A hobby servo hangs in its panel by this cover, which also shuts the gear room and steadies the output shaft. Take the middle of the seam with the 39.9 × 19.7 mm case below as zero, x along the length; the panel's face lies in that plane, with screws on 49.5 × 10. The cover carries a 10 × 2.5 mm ball bearing at x −10, its lower face at 8.4, round a 5.95 mm shaft. It also holds the upper ends, at 9.6, of two 1.5 mm gear pins at x 1.1 and 10.55, whose gears must stop at 7.5 and 8.2. Four 2 mm screws come up from below on 35.5 × 15.3, with tips at 5.4. The case's lips stand 0.8 mm above the seam and 0.75 inside its edge, within the middle 30 mm of each side and 10 of each end. In the gear room turn, with their play, a 17 mm gear on the shaft, up to 4.45, a 14.7 mm gear at x 1.1, up to 8.2, and one at x 10.55, 10.3 mm across up to 4.5 and 6.15 above that, up to 8.2. A 10.8 × 16 mm label, 0.1 thick, is glued on top. A stalled wheel pulls the shaft sideways with 59 N at height 13.9 and loads the bearing with about 98 N. Inside it may reach 90 °C under lasting load and 100 °C for some minutes; 100,000 are made a year.

Warm running, thread-forming screws and a pressed bearing call for a stiff plastic, so this is PA6-GF30, injection moulded with a straight pull.

The lugs are 18 mm wide and 2.4 mm thick. A pull across the case puts 59 × 13.9/10/2 = 41 N on a screw. At 4.8 mm from the wall, half a lug sees about 23 MPa. The lugs' 4.3 mm holes open outward through 2.7 mm slots.

The bearing's outer ring presses into a 9.94 mm seat up to a shoulder. The shoulder touches only the outer ring, so the inner one turns freely. The shaft passes a 6.3 mm hole.

Two bosses, 3.4 mm across, have 1.56 mm sockets for the pins. The pins slip in, so the cover lifts off by hand, and the bosses' faces stop the gears.

The roof steps up over the bearing and pins, with a 1.1 mm wall that follows inside; it thins to 0.75 mm over the bearing, 0.95 over the pin at x 1.1 and 0.8 over the other. The screws form their thread in 1.6 mm pilot holes.

The part in CadQuery (millimetres):

```python
"""Top cover. The solid's zero is the middle of the seam; names that end in _Z are heights above the servo's floor, 26.3 mm below it."""

import math
import cadquery as cq

CASE_L, CASE_W, CORNER_R = 40.3, 20.1, 1.0  # at the lower seam
DRAFT = 0.5
LOW_SEAM_Z = 5.3
HIGH_SEAM_Z = 26.3
TAPER = 2 * (HIGH_SEAM_Z - LOW_SEAM_Z) * math.tan(math.radians(DRAFT))
TOP_L, TOP_W, TOP_R = CASE_L - TAPER, CASE_W - TAPER, CORNER_R - TAPER / 2  # at the upper seam
LEAD_IN = 0.3
ROOM_R, BLEND_R = 0.6, 0.35  # upright corners of the rooms, and blends at floors and roots
LIP_H, LIP_SKIRT, LIP_PLAY = 0.8, 0.65, 0.1  # stepped lips at both seams; the gear pins set the top cover within their play
LIP_L = 30
LIP_W = 10
SCREW_PITCH_X, SCREW_PITCH_Y = 35.5, 15.3
SCREW_CLEAR_D, SCREW_PILOT_D, PILOT_TOP_Z = 2.2, 1.6, 33.5
COLUMN_R = 2.0  # corner columns round the screws
OUTPUT_X = -10
OUTPUT_CENTRES = 11.1
PIN_CENTRES = 9.45
CENTRE_X = OUTPUT_X + OUTPUT_CENTRES
END_X = CENTRE_X + PIN_CENTRES
FACE_1, FACE_2, FACE_3, FACE_4, WHEEL_GAP = 1.1, 1.5, 3.3, 4.6, 0.4  # widths of the wheels and the gap between them
GEAR_1_Z = 22.5
GEAR_2_Z = GEAR_1_Z + FACE_1 + WHEEL_GAP
GEAR_4_Z = GEAR_2_Z + FACE_2 + WHEEL_GAP
GEARS_TOP_Z = GEAR_4_Z + FACE_4 + WHEEL_GAP + FACE_3
THRUST_R = 1.7
GEAR_END_PLAY = 0.3
RELIEF_3 = 0.7
PIN_TOP_Z = 35.9
PIN_HEADROOM = 0.25
PIN_SOCKET_D = 1.56
BEARING_OD = 10
BEARING_B = 2.5
COVER_PRESS = 0.06
UPPER_BEARING_Z = 34.7
BORE_SHOULDER_R = 4.5
SHOULDER_Z, PANEL_Z, BOSS_Z, PAD_Z, COLLAR_Z, CROWN_Z = 34.3, 34.7, 36.6, 37.1, 37.6, 38.1
PANEL_INSET, EDGE_R = 0.55, 0.2
BOSS_D, COLLAR_D, CROWN_D, SHAFT_HOLE_D = 19.4, 13.2, 11, 6.3
PAD_X0, PAD_X1, PAD_W = 1.6, 14, 17.6
BUMP_X, BUMP_R, BUMP_BLEND_R, STEP_R = 1.8, 2.3, 1.0, 5.8  # rounds over the centre pin and the end pin
FIELD_X, FIELD_L, FIELD_W, FIELD_DEPTH = 17.6, 1.8, 15, 0.1  # shallow field in the panel's end
LABEL_L = 10.8
LABEL_W = 16
LABEL_R = 0.9
LABEL_RECESS = 0.15
LUG_SPAN, LUG_W, LUG_T, LUG_R, LUG_ROOT_R = 54.2, 18, 2.4, 1.0, 0.5
MOUNT_X, MOUNT_Y, MOUNT_D, MOUNT_SLOT = 49.5, 10, 4.3, 2.7  # standard servo mounting pattern
LUG_RIB_W, LUG_RIB_H, LUG_RIB_TIP = 1.4, 1.9, 0.8
COVER_WALL = 1.1
END_SOCKET_Z = GEARS_TOP_Z + GEAR_END_PLAY  # mouths of the pin sockets
CENTRE_SOCKET_Z = END_SOCKET_Z - RELIEF_3


def tan(degrees):
    return math.tan(math.radians(degrees))


def rounded(length, width, radius):
    """A rectangle with rounded corners."""
    return cq.Sketch().rect(length, width).vertices().fillet(radius)


def drafted(plan, z, height, blend):
    """A plan raised from z, its sides leaning in by the draft angle, its far edges rounded by blend; plan(inset) draws it moved inward."""
    top = plan(height * tan(DRAFT)).moved(cq.Location((0, 0, height)))
    solid = cq.Workplane(origin=(0, 0, z)).placeSketch(plan(0), top).loft(ruled=True)
    return solid.faces(">Z").edges().fillet(blend)


def spun(x, base, outline):
    """A solid of revolution about the upright axis at x, from corners (radius, height); base is the piece's own zero."""
    return (
        cq.Workplane("XZ", origin=(x, 0, 0))
        .polyline([(r, z - base) for r, z in outline])
        .close()
        .revolve(360, (0, 0, 0), (0, 1, 0))
    )


def cone(x, z, r0, r1, height):
    """An upright cone that stands at x and z."""
    return cq.Workplane(obj=cq.Solid.makeCone(r0, r1, height, cq.Vector(x, 0, z)))


def hump(inset):
    """The plan of the round boss, and the hump over the gears on the two pins."""
    end = PAD_X1 - inset
    return (
        cq.Sketch()
        .push([(OUTPUT_X, 0)])
        .circle(BOSS_D / 2 - inset)
        .reset()
        .push([((OUTPUT_X + end) / 2, 0)])
        .rect(end - OUTPUT_X, PAD_W - 2 * inset)
        .reset()
        .clean()
        .vertices("<X")
        .fillet(2 + inset)
    )


def pad(inset):
    """The plan of the label pad, and its bump over the centre pin."""
    return (
        cq.Sketch()
        .push([((PAD_X0 + PAD_X1) / 2, 0)])
        .rect(PAD_X1 - PAD_X0 - 2 * inset, PAD_W - 2 * inset)
        .reset()
        .push([(BUMP_X, 0)])
        .circle(BUMP_R - inset)
        .reset()
        .clean()
        .vertices("not(<Y or >Y)")
        .fillet(BUMP_BLEND_R + inset)
    )


def lug_plan(inset):
    """The plan of both lugs, with their open mounting holes."""
    slot = MOUNT_SLOT + 2 * inset
    return (
        rounded(LUG_SPAN - 2 * inset, LUG_W - 2 * inset, LUG_R - inset)
        .reset()
        .rarray(MOUNT_X, MOUNT_Y, 2, 2)
        .circle(MOUNT_D / 2 + inset, mode="s")
        .reset()
        .rarray(MOUNT_X + MOUNT_D, MOUNT_Y, 2, 2)
        .rect(MOUNT_D, slot, mode="s")
        .reset()
        .clean()
        .vertices()
        .filter(lambda v: abs(abs(abs(v.Center().y) - MOUNT_Y / 2) - slot / 2) < 0.01)
        .fillet(EDGE_R - inset)
    )


def room(inset):
    """The plan of a room between the four corner columns."""
    column_r = COLUMN_R + inset
    wall = COVER_WALL + inset
    return (
        cq.Sketch()
        .rect(TOP_L - 2 * wall, SCREW_PITCH_Y - 2 * column_r)
        .rect(SCREW_PITCH_X - 2 * column_r, TOP_W - 2 * wall)
        .clean()
        .vertices("not(<X or >X or <Y or >Y)")
        .fillet(column_r)
        .reset()
        .vertices("<X or >X or <Y or >Y")
        .fillet(ROOM_R - inset)
    )


def dome(inset):
    """The plan of the room inside the boss, the hump and the end step."""
    wall = COVER_WALL + inset
    end = PAD_X1 - wall
    return (
        cq.Sketch()
        .push([(OUTPUT_X, 0)])
        .circle(BOSS_D / 2 - wall)
        .reset()
        .push([((OUTPUT_X + end) / 2, 0)])
        .rect(end - OUTPUT_X, PAD_W - 2 * wall)
        .reset()
        .clean()
        .vertices(">X")
        .fillet(ROOM_R - inset)
        .reset()
        .vertices("<X")
        .fillet(ROOM_R + inset)
        .reset()
        .push([(END_X, 0)])
        .circle(STEP_R - wall)
        .reset()
        .clean()
        .vertices()
        .filter(lambda v: 1 < abs(v.Center().y) < STEP_R - COVER_WALL)
        .fillet(ROOM_R + inset)
    )


def pin_hole(x, base, d, mouth, floor):
    """A blind seat for a gear pin, with its lead-in."""
    lead = math.copysign(LEAD_IN, floor - mouth)
    return spun(x, base, [(0, mouth), (d / 2 + LEAD_IN / 2, mouth), (d / 2, mouth + lead), (d / 2, floor), (0, floor)])


base = HIGH_SEAM_Z
ceiling, roof = PANEL_Z - COVER_WALL - base, BOSS_Z - COVER_WALL - base
wall_x = TOP_L / 2 - LUG_T * tan(DRAFT)
seat_r, seat_top = (BEARING_OD - COVER_PRESS) / 2, UPPER_BEARING_Z + BEARING_B

cover = (
    cq.Workplane()
    .placeSketch(rounded(TOP_L, TOP_W, TOP_R))
    .extrude(SHOULDER_Z - base, taper=DRAFT)
    .faces(">Z")
    .edges()
    .fillet(EDGE_R)
)
panel = (  # raised panel
    cq.Workplane(origin=(0, 0, SHOULDER_Z - base))
    .placeSketch(rounded(TOP_L - 2 * PANEL_INSET, TOP_W - 2 * PANEL_INSET, TOP_R - EDGE_R))
    .extrude(PANEL_Z - SHOULDER_Z, taper=5)
    .faces(">Z")
    .edges()
    .fillet(EDGE_R)
)
cover = cover.union(panel)
cover = cover.union(drafted(hump, ceiling, BOSS_Z - base - ceiling, EDGE_R))
cover = cover.union(drafted(pad, ceiling, PAD_Z - base - ceiling, EDGE_R / 2))

step = spun(END_X, base, [  # round step over the end pin
    (0, SHOULDER_Z), (STEP_R + LEAD_IN, SHOULDER_Z), (STEP_R + LEAD_IN, PANEL_Z), (STEP_R, PANEL_Z),
    (STEP_R - (BOSS_Z - PANEL_Z) * tan(DRAFT), BOSS_Z), (0, BOSS_Z)])
step = step.faces(">Z").edges().fillet(EDGE_R / 2)
step = step.edges("%CIRCLE").filter(lambda e: abs(e.radius() - STEP_R) < 0.001).fillet(EDGE_R)
cover = cover.union(step)

field = (
    cq.Workplane(origin=(FIELD_X, 0, PANEL_Z - base))
    .placeSketch(rounded(FIELD_L, FIELD_W, EDGE_R))
    .extrude(-FIELD_DEPTH)
)
cover = cover.cut(field)
for diameter, z0, z1 in ((COLLAR_D, BOSS_Z, COLLAR_Z), (CROWN_D, COLLAR_Z, CROWN_Z)):
    ring = cone(OUTPUT_X, z0 - base, diameter / 2, diameter / 2 - (z1 - z0) * tan(2), z1 - z0)
    cover = cover.union(ring.faces(">Z").edges().fillet(EDGE_R))
label = (
    cq.Workplane(origin=((PAD_X0 + PAD_X1) / 2, 0, PAD_Z - base))
    .placeSketch(rounded(LABEL_L + 0.3, LABEL_W + 0.3, LABEL_R + 0.15))
    .extrude(-LABEL_RECESS)
)
cover = cover.cut(label)

lugs = drafted(lug_plan, 0, LUG_T, EDGE_R / 2)
half = [(LUG_SPAN / 2 - 0.1, -EDGE_R), (LUG_SPAN / 2 - 0.15, LUG_RIB_TIP), (wall_x - EDGE_R, LUG_RIB_H)]
ribs = (  # sloping ribs
    cq.Workplane("XZ", origin=(0, 0, LUG_T))
    .polyline(half + [(-x, z) for x, z in reversed(half)])
    .close()
    .extrude(LUG_RIB_W / 2, both=True)
)
root_x = wall_x + LUG_ROOT_R + 0.01
rounds = (
    cq.Workplane("XZ", origin=(0, 0, LUG_T + LUG_ROOT_R + 0.01))
    .pushPoints([(-root_x, 0), (root_x, 0)])
    .circle(LUG_ROOT_R)
    .extrude(LUG_W / 2, both=True)
)
roots = (  # blends at the lugs' roots
    cq.Workplane("XZ", origin=(0, 0, LUG_T + 0.45 * LUG_ROOT_R))
    .rect(2 * (wall_x + 0.9 * LUG_ROOT_R), 0.9 * LUG_ROOT_R)
    .extrude(LUG_W / 2 - 0.75 * EDGE_R, both=True)
    .cut(rounds)
)
cover = cover.union(lugs.union(ribs).union(roots))

cover = cover.cut(drafted(room, 0, ceiling, BLEND_R))  # gear room
dome_foot = ceiling - 2 * BLEND_R  # under the room's blend, so that the core draws straight out
cover = cover.cut(drafted(dome, dome_foot, roof - dome_foot, BLEND_R))
hollow_l = END_X + THRUST_R / 2 - PAD_X0 - COVER_WALL
hollow = (  # keeps the wall even under the label pad
    cq.Workplane(origin=(PAD_X0 + COVER_WALL + hollow_l / 2, 0, roof))
    .placeSketch(rounded(hollow_l, PAD_W - 2 * (COVER_WALL + ROOM_R), ROOM_R))
    .extrude(PAD_Z - LABEL_RECESS - BOSS_Z, taper=45)
)
cover = cover.cut(hollow)

bearing_r = BEARING_OD / 2 + COVER_WALL
cover = cover.union(cone(OUTPUT_X, UPPER_BEARING_Z - base, bearing_r, bearing_r + 0.05, BOSS_Z - UPPER_BEARING_Z))  # bearing ring
for x, mouth in ((CENTRE_X, CENTRE_SOCKET_Z), (END_X, END_SOCKET_Z)):  # pin sockets
    cover = cover.union(cone(x, mouth - base, THRUST_R, THRUST_R + 0.05, BOSS_Z - mouth))
    cover = cover.cut(pin_hole(x, base, PIN_SOCKET_D, mouth, PIN_TOP_Z + PIN_HEADROOM))
cover = cover.cut(spun(OUTPUT_X, base, [
    (0, UPPER_BEARING_Z), (seat_r + LEAD_IN, UPPER_BEARING_Z), (seat_r, UPPER_BEARING_Z + LEAD_IN), (seat_r, seat_top),
    (BORE_SHOULDER_R, seat_top), (BORE_SHOULDER_R, seat_top + 0.15), (SHAFT_HOLE_D / 2, seat_top + 0.15),
    (SHAFT_HOLE_D / 2, CROWN_Z), (0, CROWN_Z)]))

for length, width in (  # rebate for the lips
    (LIP_L + 2 * LIP_PLAY, TOP_W - 2 * LIP_SKIRT),
    (TOP_L - 2 * LIP_SKIRT, LIP_W + 2 * LIP_PLAY),
):
    cover = cover.cut(cq.Workplane().rect(length, width).extrude(LIP_H + 0.1))

screw = cone(0, 0, SCREW_PILOT_D / 2 + 0.03, SCREW_PILOT_D / 2 - 0.03, PILOT_TOP_Z - base).union(
    cone(0, 0, SCREW_CLEAR_D / 2, SCREW_PILOT_D / 2, LEAD_IN)
)
for x in (-SCREW_PITCH_X / 2, SCREW_PITCH_X / 2):
    for y in (-SCREW_PITCH_Y / 2, SCREW_PITCH_Y / 2):
        cover = cover.cut(screw.translate((x, y, 0)))

result = cover
```
